Design the small gear on the motor of a toy drone's rotor drive. The motor lies level and turns an upright rotor shaft through a crown wheel, 4.6 times slower.

Distances run along the motor's axis from its front face.
- Motor shaft: 1.0 mm across, ending at 4.0 mm. A boss round it ends at 0.5 mm.
- The rotor axis crosses at 9.3 mm. A bearing boss of 3.0 mm radius stands round it.
- Crown wheel: acetal, 46 teeth, module 0.3, pressure angle 20°. Its teeth lie 6.65 to 7.6 mm from the rotor axis. Their tips are 1.32 mm and their roots 2.04 mm above the motor's axis.
- Torque: up to 1.28 mN m. Speed: up to 33,000 rpm.
- It must not creep along the shaft or slip on it.
- 800,000 a year; no lubrication by the user.

A ratio of 4.6 to a wheel of 46 teeth means 10 teeth. At 20° so few would be undercut, so the profile is shifted outward by 0.4 module. The tip circle becomes 3.8 mm, which clears the wheel's roots by 0.13 mm.

The tooth force is only 1.28 / 1.5 = 0.85 N, so plastic is enough. PA6 runs quietly on acetal and is tough enough for a tight press fit. The gear is injection moulded.

The bore is 0.95 mm on a 1.0 mm shaft. It is blind and 3.3 mm deep, so pressing the shaft to its floor sets the gear 0.7 mm from the motor's face, clear of the boss. A chamfer leads the shaft in. Between bore and tooth roots 0.7 mm of wall remains.

The gear is 4.2 mm long. It covers the wheel's whole face width and ends 1.4 mm short of the bearing boss. The closed end leaves a flat place for the gate.

CAD program (FreeCAD, mm):

```python
"""Pinion. Its open end is z = 0, 0.7 mm from the motor's front face, and +z points away from the motor.

MOTOR_X and PINION_X count from the rotor axis.
"""

import FreeCAD as App
import Part
from FreeCAD import Vector
import math

MOTOR_X = -9.3
MOTOR_SHAFT = 1
MOTOR_NOSE = 4
MODULE = 0.3
PINION_TEETH = 10
PRESSURE = 20
SHIFT = 0.4
PINION_X = -8.6
PINION_L = 4.2
PINION_PRESS = 0.05


def polar(r, angle):
    return Vector(r * math.cos(math.radians(angle)), r * math.sin(math.radians(angle)), 0)


PITCH_R = MODULE * PINION_TEETH / 2
BASE_R = PITCH_R * math.cos(math.radians(PRESSURE))
TIP_R, ROOT_R = PITCH_R + MODULE * (0.95 + SHIFT), PITCH_R - MODULE * (1.45 - SHIFT)


def half_tooth(r):
    """Half the angle of a pinion tooth at that radius, in radians."""
    involute = lambda a: math.tan(a) - a
    pressure = math.radians(PRESSURE)
    return (math.pi / 2 + 2 * SHIFT * math.tan(pressure)) / PINION_TEETH + involute(pressure) - involute(math.acos(min(BASE_R / r, 1)))


flank = [(r, math.degrees(half_tooth(r))) for r in (BASE_R, (2 * BASE_R + TIP_R) / 3, TIP_R)]
edges = []
for k in range(PINION_TEETH):
    a, step, foot = k * 360 / PINION_TEETH, 360 / PINION_TEETH, flank[0][1]
    rising = [polar(r, a - h) for r, h in flank]
    falling = [polar(r, a + h) for r, h in reversed(flank)]
    root = polar(ROOT_R, a + foot)
    edges += [
        Part.LineSegment(polar(ROOT_R, a - foot), rising[0]).toShape(),
        Part.Arc(*rising).toShape(),
        Part.LineSegment(rising[-1], falling[0]).toShape(),
        Part.Arc(*falling).toShape(),
        Part.LineSegment(falling[-1], root).toShape(),
        Part.LineSegment(root, polar(ROOT_R, a + step - foot)).toShape(),
    ]
pinion = Part.Face(Part.Wire(edges)).extrude(Vector(0, 0, PINION_L))

# the motor's shaft is pressed to the floor of a blind bore
bore, floor = (MOTOR_SHAFT - PINION_PRESS) / 2, MOTOR_X + MOTOR_NOSE - PINION_X
lead_in = Part.makeCone(bore + 0.15, bore, 0.3)
hole = Part.makeCylinder(bore, floor - 0.3, Vector(0, 0, 0.3))
pinion = pinion.cut(lead_in.fuse(hole))

result = pinion
Part.show(result)
```
